This upright carries one end of a welding positioner's tilting cradle, and the tilt drive. Datum: the tilt axis; y points to the side where the table ends upright, z up.

- It stands on a rail whose top is at z -439, and meets two 63 x 40 ties: y -222 to -159, top at z -285; y -20 to 43, top at z -275.
- Trunnion housing: 68 spigot on the axis, four M8 on 85.
- Pinion bearing, 52 outside, free to slide: (-87.7, -269.9). It carries 13 kN at a jam. On the outer face, a gearbox adapter fixes around it by three M8 at (-20.2, -247.9), (-97.7, -177.9) and (-187.7, -303.9), and a prop shelf below it by three M8 at z -359.9, y -127.7, -87.7 and -47.7.
- Stop pin, 30 diameter: (-41.3, -144.2), four M8 on 52.
- M16 cable gland: (4, -298).

The inner face is 236 from the table's axis, which passes the tilt axis at 30 toward -y when level. Bolts under the table sweep everything beyond 90 from the tilt axis along the table's normal, out to radius 245, from 47 degrees back to 92 forward. Upright work puts 1.1 kN m into the frame. 200 a year; the welded frame can't be bored.

The plate has to hold three bores in true relation and keep its head out of the bolts' way. I cut it from 12 mm S235 by laser and machine the bores in the flat plate, because the frame can't be bored later. Threads beside the weld seams are tapped after welding.

Strength doesn't set the thickness. At the 279 mm waist, 1.1 kN m on this plate alone gives about 7 MPa. The bores and threads do: the M8 screws enter by 10 to 12 mm, and the pinion bearing presses with 13,000 / (52 x 11.5) = 22 MPa.

The head would stand in the bolts' sweep at both ends of tilt. Nothing has to be closed off here, so the laser simply cuts both corners back to 88 mm from the axis. The corners above the rail are rounded to 3 mm. The pinion bore is 52.02, so that the bearing's ring can slide, and each bore has a 0.5 mm lead-in on the outer face, where its part enters.

The model, in build123d:

```python
"""Left side plate. Its x and y are the brief's y and z, but with the tilt axis at (20, 485); its own z = 0 is the outer face, and z runs inward."""

import math
from collections import namedtuple
from build123d import *

def polar(radius, angle, centre=(0, 0)):
    return centre[0] + radius * math.cos(math.radians(angle)), centre[1] + radius * math.sin(math.radians(angle))


def circle_of(count, diameter, start=0, centre=(0, 0)):
    return [polar(diameter / 2, start + 360 * k / count, centre) for k in range(count)]


PIVOT_Y, PIVOT_Z = 20, 485  # the tilt axis
TILT_BACK = 45
OVERTRAVEL = 2  # from a limit switch to its hard stop
FLOATING = 0.02  # over an outer ring that slides in its seat (G7)
LEAD_IN = 0.5
CHANNEL_H = 40
FOOT_T = 6
BASE_TOP = FOOT_T + CHANNEL_H
PLATE_T = 12
PLATE_TOP = 537
PLATE_CORNER = 3
SIDE_OUTLINE = [(-213, BASE_TOP), (153, BASE_TOP), (66, 138), (66, 280), (120, 334), (120, 500), (83, PLATE_TOP), (-80, PLATE_TOP), (-213, 393)]  # (y, z)
HEAD_R = 88
HEAD_FOOT = 445
HEAD_KNEE = 500
RELIEF_RUN_OUT = 40
RELIEF_FLOORS = (472, 487)
PIVOT = (PIVOT_Y, PIVOT_Z)
GLAND_D = 16
TILT_CABLE = (24, 187)
REDUCER_BASE = 60
Gear = namedtuple("Gear", "module teeth shift width")
SECTOR, TILT_PINION = Gear(2.5, 215, -0.35, 25), Gear(2.5, 12, 0.35, 28)


def centre_distance(wheel, pinion):
    return wheel.module * (wheel.teeth + pinion.teeth) / 2


Bearing = namedtuple("Bearing", "bore outside width inner_ring ball")
TILT_BEARING = Bearing(25, 52, 23, 33, 8)
TILT_SEAT = TILT_BEARING.outside + FLOATING
TILT_PINION_ANGLE = -108
TILT_PINION_AT = polar(centre_distance(SECTOR, TILT_PINION), TILT_PINION_ANGLE, PIVOT)
TILT_ADAPTER_SCREWS = [(67.5, -22), (-10, -92), (-100, 34)]
TILT_ADAPTER_THREADS = [(TILT_PINION_AT[0] + x, TILT_PINION_AT[1] - y) for x, y in TILT_ADAPTER_SCREWS]
STOP_R = 150
STOP_ANGLE = -106
STOP_D = 30
STOP_SCREWS = circle_of(4, 52, 45)
FRAME_STOP = polar(STOP_R, STOP_ANGLE, PIVOT)
SHELF_TOP = TILT_PINION_AT[1] - REDUCER_BASE
SHELF_SCREW_DROP, SHELF_SCREW_YS = 30, (-40, 0, 40)
SHELF_SCREWS = [(TILT_PINION_AT[0] + y, SHELF_TOP - SHELF_SCREW_DROP) for y in SHELF_SCREW_YS]
PIVOT_BORE = 68
PIVOT_SCREWS = circle_of(4, 85, 45)


def shoulder_relief(floor):
    """What the work's bolts sweep of a side plate at the back stop, down to z = floor."""
    tilt, top = TILT_BACK + OVERTRAVEL, PLATE_TOP + RELIEF_RUN_OUT
    (y, z), slope = polar(HEAD_R, 90 + tilt, PIVOT), math.tan(math.radians(tilt))
    foot = y + (floor - z) / slope
    return [(foot, floor), (y + (top - z) / slope, top), (foot - 1.5 * RELIEF_RUN_OUT, top), (foot - 1.5 * RELIEF_RUN_OUT, floor)]


def head_relief():
    """What they sweep with the table upright."""
    y, top = PIVOT_Y + HEAD_R, PLATE_TOP + RELIEF_RUN_OUT
    return [(y, HEAD_FOOT), (y + RELIEF_RUN_OUT, HEAD_FOOT - RELIEF_RUN_OUT), (y + RELIEF_RUN_OUT, top), (y + HEAD_KNEE - top, top), (y, HEAD_KNEE)]


LEFT_CUTS = [shoulder_relief(RELIEF_FLOORS[0]), head_relief()]


def side_outline(cuts=()):
    with BuildSketch() as outline:
        Polygon(*SIDE_OUTLINE, align=None)
        for cut in cuts:
            Polygon(*cut, align=None, mode=Mode.SUBTRACT)
        fillet(outline.vertices().filter_by(lambda v: v.Y > BASE_TOP + 1), PLATE_CORNER)
    return outline.sketch


def about(centre, places):
    return [(centre[0] + x, centre[1] + y) for x, y in places]


with BuildPart() as plate:
    extrude(side_outline(LEFT_CUTS), amount=PLATE_T, dir=(0, 0, 1))
    for place, bore in ((PIVOT, PIVOT_BORE), (TILT_PINION_AT, TILT_SEAT), (FRAME_STOP, STOP_D)):
        with Locations((*place, 0)), Locations(Rot(180, 0, 0)):
            CounterSinkHole(bore / 2, bore / 2 + LEAD_IN, counter_sink_angle=90)
    with Locations(*about(PIVOT, PIVOT_SCREWS), *about(FRAME_STOP, STOP_SCREWS), *TILT_ADAPTER_THREADS, *SHELF_SCREWS):
        Hole(8 / 2)
    with Locations(TILT_CABLE):
        Hole(GLAND_D / 2)

result = plate.part
```
